Design the axle that joins a gear motor to a driven rover wheel. Four a year.

Distances run outboard from the gearbox face. The motor shaft is 14 mm, ends at 19, and has a 5 mm key; its pilot stands up to 3. Two 6002 bearings (bore 15, inner ring 20.4 across) sit at 25 to 34 and 46 to 55, with a loose spacer between them. Inboard of them the carrier's bore is 28 mm. The wheel hub has a 15 mm bore and a 5 mm keyway, and occupies 55 to 86. It must be clamped endwise against the bearings from outboard.

The wheel's middle is at 106 and its radius is 152.5. It brings 300 N upward, 150 N sideways at the tread and 24 N·m of torque that reverses often. The motor must pull out inboard with the axle left in place, and play in its key must be taken up. A 7 mm key hole in the carrier reaches the axle at 11. Fine dust gets everywhere.

This axle takes all the wheel's bending, so the gearhead sees only torque.

It is turned from 303 stainless, which cuts well and does not rust. The inboard end is a 26 mm socket, 1 mm clear of the carrier all round, bored 14.03 for the motor shaft. A broached keyway drives it; a cross hole at 17 lets the broach run out. A radial M6 thread at 11 takes a set screw against the play.

A 19 mm land meets the first bearing at 25, touching only its inner ring. The journal is 15.01, tight in rings that turn against their load. Beyond 54 it tapers to 14.96 so the hub slides on.

At the outer bearing's edge, 300 x 51 mm plus 150 x 152.5 mm gives 38 N·m, about 116 MPa. At the start of the 3 mm deep hub keyway it is about 140, or 157 with the torque's shear, against a yield near 240. That covers a single load, but the bending reverses with every turn of the wheel. There the plain section's 111 MPa, times 1.6 to 2 for the keyway's milled end, makes 180 to 220, and turned 303 endures only about 190. So in 303 the axle may crack there in time: before it is made, the steel must change to 17-4 PH in condition H1150, which endures about 300 and does not rust either.

The axle ends at 85, 1 mm inside the hub, so an M6 end screw and washer clamp the hub and not the axle.

CAD program (FreeCAD, mm):

```python
"""Wheel axle."""

import FreeCAD as App
import Part
from FreeCAD import Vector

SHAFT_PRESS = 0.01
HUB_PLAY = 0.04
BEARINGS = {6002: (15, 20.4, 32, 9), 6005: (25, 32, 47, 12)}  # ISO 15, sealed on both sides (2RS): bore, inner ring, outside, width
WIDTH_6002 = BEARINGS[6002][3]
MOTOR_SHAFT = 14
SET_SCREW_Z = 11
SOCKET_KEYWAY, CHIP_HOLE, CHIP_HOLE_Z = 9.3, 5.5, 17  # DIN 6885 keyway for the motor, and the hole that the broach runs out into
AXLE_D, AXLE_BEARINGS, AXLE_END, KEY, KEY_LENGTH, KEY_Z = 15, (25, 46), 85, 5, 20, 71
AXLE_SOCKET = (4, 20)
AXLE_THREAD = 14
AXLE_HOLE = 17
KEY_DEPTH = 3
X = Vector(1, 0, 0)
Y = Vector(0, 1, 0)
Z = Vector(0, 0, 1)


def section(corners):
    """Half section (radius, z) of a turned piece; a third number is a chamfer at that corner."""
    points = []
    for k, c in enumerate(corners):
        here = Vector(c[0], 0, c[1])
        if len(c) == 3:
            for n in (corners[k - 1], corners[(k + 1) % len(corners)]):
                points.append(here + (Vector(n[0], 0, n[1]) - here).normalize() * c[2])
        else:
            points.append(here)
    return Part.Face(Part.makePolygon(points + [points[0]]))


r, shoulder, bore = (AXLE_D + SHAFT_PRESS) / 2, AXLE_BEARINGS[0], MOTOR_SHAFT / 2 + 0.015
nose, end = AXLE_BEARINGS[1] + WIDTH_6002, (AXLE_D - HUB_PLAY) / 2
part = section([(bore, AXLE_SOCKET[0], 0.5), (13, AXLE_SOCKET[0], 0.5), (13, shoulder - 2, 0.5), (9.5, shoulder - 2),
                (9.5, shoulder), (r, shoulder), (r, nose - 1), (end, nose), (end, AXLE_END, 0.8), (3, AXLE_END),
                (3, AXLE_END - AXLE_THREAD),
                (2.5, AXLE_END - AXLE_THREAD), (2.5, AXLE_END - AXLE_HOLE), (0, AXLE_END - AXLE_HOLE - 1.5), (0, AXLE_SOCKET[1]),
                (bore, AXLE_SOCKET[1])]).revolve(Vector(0, 0, 0), Z, 360)

# DIN 6885 keyway
x, w = AXLE_D / 2 - KEY_DEPTH, KEY / 2
low, high = KEY_Z - KEY_LENGTH / 2 + w, KEY_Z + KEY_LENGTH / 2 - w
slot = Part.Wire([
    Part.LineSegment(Vector(x, w, low), Vector(x, w, high)).toShape(),
    Part.Arc(Vector(x, w, high), Vector(x, 0, high + w), Vector(x, -w, high)).toShape(),
    Part.LineSegment(Vector(x, -w, high), Vector(x, -w, low)).toShape(),
    Part.Arc(Vector(x, -w, low), Vector(x, 0, low - w), Vector(x, w, low)).toShape(),
])
part = part.cut(Part.Face(slot).extrude(X * KEY))

part = part.cut(Part.makeCylinder(6 / 2, 13, Vector(0, 13, SET_SCREW_Z), -Y))
part = part.cut(Part.makeCylinder(CHIP_HOLE / 2, 13, Vector(13, 0, CHIP_HOLE_Z), -X))
part = part.cut(Part.makeBox(SOCKET_KEYWAY, KEY, CHIP_HOLE_Z - AXLE_SOCKET[0], Vector(0, -KEY / 2, AXLE_SOCKET[0])))

result = part
Part.show(result)
```
